Housing of a 100 mm self-centring four-jaw chuck. Depths are from its front face.

- Four hardened jaws, 14 mm wide, slide radially at 90 degrees, each gripping with about 2.5 kN. Their side grooves are 8.03 mm high from 3.5 mm depth, with a 7.2 mm web between. Teeth reach 17.9 mm.
- A scroll, 42 mm bore and 71 mm outside, turns from 15.25 to 29.6 mm and centres the jaws.
- Two opposite pinions at 34.5 mm: 22.95 mm journals near the rim, 6.95 mm tips from 14 mm off the axis. Each is kept by an M5 stud from behind, 42.7 mm out and 11.6 mm aside.
- A cover seats at 45 mm with three M4 screws on a 32.5 mm circle and ends at 51.5 mm. Its rim, 71.7 mm across, starts at 47 mm.
- Mounting flange: 72 mm spigot, 3 mm high, three M8 on 84 mm.
- 20 mm bar passes through.
- 6 x 6 mm ball oiler.
- 1,000 a year.

Most of the inside is a ring-shaped cavity, so I cast the body in iron round a sand core. Iron also makes a good sliding face for hardened jaws.

Each jaw way runs right across the face, so one pass of the cutter makes two. Ribs 8 mm high close it to 7.5 mm and enter the jaws' grooves. They are ground to 0.03 mm of play, since play here tilts the jaws. The hub, 41.96 mm, carries the scroll with 0.04 mm.

The pinions lie midway between the ways. Their bores continue into the hub, which supports the tips. The body is 55 mm long, so the spigot ends 0.5 mm short of the cover. Back and recess are ground in one holding, to seat square and true.

The oiler sits in the face, 23 mm from the axis, and leads straight to the scroll. One to four dots beside each way show which jaw belongs there.

The part in build123d (millimetres):

```python
"""Chuck body."""

import functools
import math
from build123d import *

BORE = 22  # through chuck and spindle
EDGE = 0.5  # usual chamfer and lead-in
MOUNT_TAP, COVER_TAP, STUD_TAP = (8, 1.25, 17.5, 21.5), (4, 0.7, 9, 11.5), (5, 0.8, 12, 31.5)
SPIGOT_D = 72
MOUNT_CIRCLE = 84
MOUNT_ANGLES = (30, 150, 270)
CHUCK_D, CHUCK_L, CHUCK_EDGE, CHUCK_BACK_EDGE = 100, 55, 1, 1.5
RECESS_DEPTH, CAVITY_D, CAVITY_FLOOR, HUB_D, HUB_END = 8.5, 71.6, 15.2, 42, 45
HUB_PLAY = 0.04
JAW_ANGLES = (45, 135, 225, 315)
JAW_W, GUIDE_TOP, GUIDE_H, GUIDE_GAP = 14, 3.5, 8, 7.5
UNDERCUT_W, SLOT_FLOOR = 14.6, 19
PINION_DEPTH, PINION_D, PINION_MOUTH_D, PINION_ANGLES = 34.5, 23, 27.5, (0, 180)
OILER_D, OILER_L, OILER_R, OILER_ANGLE, OIL_WAY_D = 6, 6, 23, 90, 3
DOT_D, DOT_PITCH, DOT_INSET = 1.5, 2.5, 3  # one to four dots tell which jaw belongs in which way
COVER_CIRCLE, COVER_ANGLES = 32.5, (90, 210, 330)
TOE = 24
STUB_D = 7
STUD_GROOVE_D, STUD_GROOVE_W, STUD_X = 19, 4.2, 42.7
STUD_SINK_D = 8
STUD_SINK = 3.5
STUD_Y = -(STUD_GROOVE_D + STUD_GROOVE_W) / 2


def sin(degrees):
    return math.sin(math.radians(degrees))


def cos(degrees):
    return math.cos(math.radians(degrees))


def tan(degrees):
    return math.tan(math.radians(degrees))


def polar(r, degrees, centre=(0, 0)):
    return (centre[0] + r * cos(degrees), centre[1] + r * sin(degrees))


MOUNT_SCREWS = [polar(MOUNT_CIRCLE / 2, a) for a in MOUNT_ANGLES]
COVER_SCREWS = [polar(COVER_CIRCLE / 2, a) for a in COVER_ANGLES]
STUDS = [(STUD_X, STUD_Y), (-STUD_X, STUD_Y)]
OILER_AT = polar(OILER_R, OILER_ANGLE)
BELOW = (Align.CENTER, Align.CENTER, Align.MAX)
ABOVE = (Align.CENTER, Align.CENTER, Align.MIN)


def half_section(*points):
    """The section of a turned shape, as (radius, z)."""
    with BuildSketch(Plane.XZ) as section:
        Polygon(*points, align=None)
    return section.sketch


@functools.cache
def drilled(d, depth):
    """A blind hole down from z = 0, with the drill's point."""
    with BuildPart() as hole:
        revolve(half_section((0, 0), (d / 2, 0), (d / 2, -depth), (0, -depth - d / 2 / tan(70))), Axis.Z)
    return hole.part


@functools.cache
def tapped(d, pitch, depth, drill_depth):
    """A blind tapped hole down from z = 0."""
    with BuildPart() as hole:
        add(drilled(tap_drill(d, pitch), drill_depth))
        Cylinder(d / 2, depth, align=BELOW)
    return hole.part


def tap_drill(d, pitch):
    return math.ceil(round((d - pitch) * 10, 3)) / 10


WAY_DOTS = [polar(JAW_W / 2 + DOT_INSET, a + 90, polar(CHUCK_D / 2 - 2 * DOT_INSET - k * DOT_PITCH, a)) for n, a in enumerate(JAW_ANGLES, 1) for k in range(n)]

rim, recess, cavity, hub, bore = CHUCK_D / 2, SPIGOT_D / 2, CAVITY_D / 2, (HUB_D - HUB_PLAY) / 2, BORE / 2
mouth = (PINION_MOUTH_D - PINION_D) / 2
with BuildPart() as body:
    revolve(half_section((bore + EDGE, 0), (rim - CHUCK_EDGE, 0), (rim, -CHUCK_EDGE), (rim, CHUCK_BACK_EDGE - CHUCK_L), (rim - CHUCK_BACK_EDGE, -CHUCK_L),
                         (recess + EDGE, -CHUCK_L), (recess, EDGE - CHUCK_L), (recess, RECESS_DEPTH - CHUCK_L), (cavity, RECESS_DEPTH - CHUCK_L),
                         (cavity, -CAVITY_FLOOR), (hub, -CAVITY_FLOOR), (hub, EDGE - HUB_END), (hub - EDGE, -HUB_END), (bore, -HUB_END), (bore, -EDGE)), Axis.Z)
    for angle in JAW_ANGLES[:2]:  # each way runs right across
        with BuildSketch(Plane.YZ.rotated((0, 0, angle))):
            Rectangle(JAW_W, GUIDE_TOP, align=(Align.CENTER, Align.MAX))
            Rectangle(GUIDE_GAP, SLOT_FLOOR, align=(Align.CENTER, Align.MAX))
            with Locations((0, -SLOT_FLOOR)):
                Rectangle(UNDERCUT_W, SLOT_FLOOR - GUIDE_TOP - GUIDE_H, align=(Align.CENTER, Align.MIN))
        extrude(amount=rim + 1, both=True, mode=Mode.SUBTRACT)
    with BuildPart(mode=Mode.PRIVATE) as pinion_way:
        revolve(half_section((0, 0), (STUB_D / 2, 0), (STUB_D / 2, TOE), (PINION_D / 2, TOE), (PINION_D / 2, rim - mouth), (PINION_MOUTH_D / 2 + 1, rim + 1), (0, rim + 1)), Axis.Z)
    with Locations(*[Pos(0, 0, -PINION_DEPTH) * Rot(0, 0, a) * Rot(0, 90, 0) for a in PINION_ANGLES]):
        add(pinion_way.part, mode=Mode.SUBTRACT)
    for places, depth, tap in ((MOUNT_SCREWS, CHUCK_L, MOUNT_TAP), (STUDS, CHUCK_L, STUD_TAP), (COVER_SCREWS, HUB_END, COVER_TAP)):
        with Locations(*[(x, y, -depth) for x, y in places]):
            add(tapped(*tap), rotation=(180, 0, 0), mode=Mode.SUBTRACT)
    with Locations(*[(x, y, -CHUCK_L) for x, y in STUDS]):
        Cylinder(STUD_SINK_D / 2, STUD_SINK, align=ABOVE, mode=Mode.SUBTRACT)
    with Locations(OILER_AT):
        Cylinder(OILER_D / 2, OILER_L, align=BELOW, mode=Mode.SUBTRACT)
        Cylinder(OIL_WAY_D / 2, CAVITY_FLOOR, align=BELOW, mode=Mode.SUBTRACT)
    with Locations(*WAY_DOTS):
        Cone(0, DOT_D / 2, DOT_D / 2, align=BELOW, mode=Mode.SUBTRACT)

result = body.part
```
